Your part is the front wall of a robot's welded equipment box. Work from the floor's top face and the middle of the box.

It closes a space 133.5 wide and 134.6 high. A battery pack, 58 wide and 40 high, slides in along the floor, under a channel that is 60 wide and 42 high inside. A door of 80 x 54, centred 27.6 up, shuts that opening; its two M3 screws stand at ±35.5, 23.6 up, and are undone for every battery change. The door's foam, 65 wide, pushes back with about 100 N. The floor runs on 4 in front of the wall, as a lip under the door.

A camera with an M16 thread and a 24 square body looks out at the middle, 117 up. A microphone with an M12 thread sits 50 to the left, seen from the front, and 119 up.

The box gets wet and dusty. One per robot, 20 a year.

A flat wall with holes needs only the laser. It is 1.9 mm 5052, which welds to the rest of the box, and is painted with it.

The battery opening is 60 x 42, the same as the channel behind it, with 2 mm corner radii at the top. It is open at the bottom, so the pack slides on the floor without a sill to lift it over.

The door's screws are undone often, and 1.9 of sheet would give an M3 thread under four turns. The wall has 4.2 holes instead, for clinch nuts that are pressed in before welding. They stand 3.4 from the opening's edge, under the door. Each carries about 50 N from the foam. They stand outside the foam, 3 beyond its edge at their middles, so open nuts would let water into the box along their threads. They are therefore clinch nuts with a closed end, which go into the same holes. They have about 5 of thread, which starts 1 behind the wall's outer face; the door's screws reach 4 past that face, so only 3 into the thread.

Camera and microphone get round holes of 16.2 and 12.2. Nuts from inside hold them, so they can be changed without touching the wall.

The part in build123d (millimetres):

```python
"""Box front, seen from outside: x = 0 is the middle of the box, the floor's top face lies at y = 126.9, and z = 0 is the wall's inner face."""

from functools import cache
from build123d import *

PLATE_T = 4.76
INNER = 62  # with PLATE_T, half the wall's width
OUTER = INNER + PLATE_T
GASKET_GAP = 1
CLINCH_D = 4.2  # for M3 clinch nuts with a closed end, as they stand outside the door's foam
BOX_BOTTOM = 125
LID_TOP = 264
SHEET = 1.9
BEND_R = 2
LID_T = 1.52
BOX_TOP = LID_TOP - LID_T - GASKET_GAP
FLOOR_Z = BOX_BOTTOM + SHEET
CAMERA_Z = 244
CAMERA_THREAD = 16
MIC_Y, MIC_Z, PANEL_THREAD = -50, 246, 12
DOOR_Z = 154.5
DOOR_SCREWS = [(-35.5, -4), (35.5, -4)]  # under the middle: upside down, the door meets the floor's lip before its holes line up
PAD_DEEP = 2
BATTERY = (284, 58, 40)
BAY_W = BATTERY[1] + 2
BAY_H = BATTERY[2] + PAD_DEEP


@cache
def make_box_front():
    # What is named Y and Z above runs along the sketch's x and y
    with BuildPart() as front:
        with BuildSketch():
            with Locations((0, FLOOR_Z)):
                Rectangle(2 * OUTER, BOX_TOP - FLOOR_Z, align=(Align.CENTER, Align.MIN))
                RectangleRounded(BAY_W, 2 * BAY_H, BEND_R, mode=Mode.SUBTRACT)  # the battery slides in here
            for d, points in ((CAMERA_THREAD + 0.2, [(0, CAMERA_Z)]), (PANEL_THREAD + 0.2, [(MIC_Y, MIC_Z)]), (CLINCH_D, [(y, DOOR_Z + z) for y, z in DOOR_SCREWS])):
                with Locations(points):
                    Circle(d / 2, mode=Mode.SUBTRACT)
        extrude(amount=SHEET)
    return front.part


result = make_box_front()
```
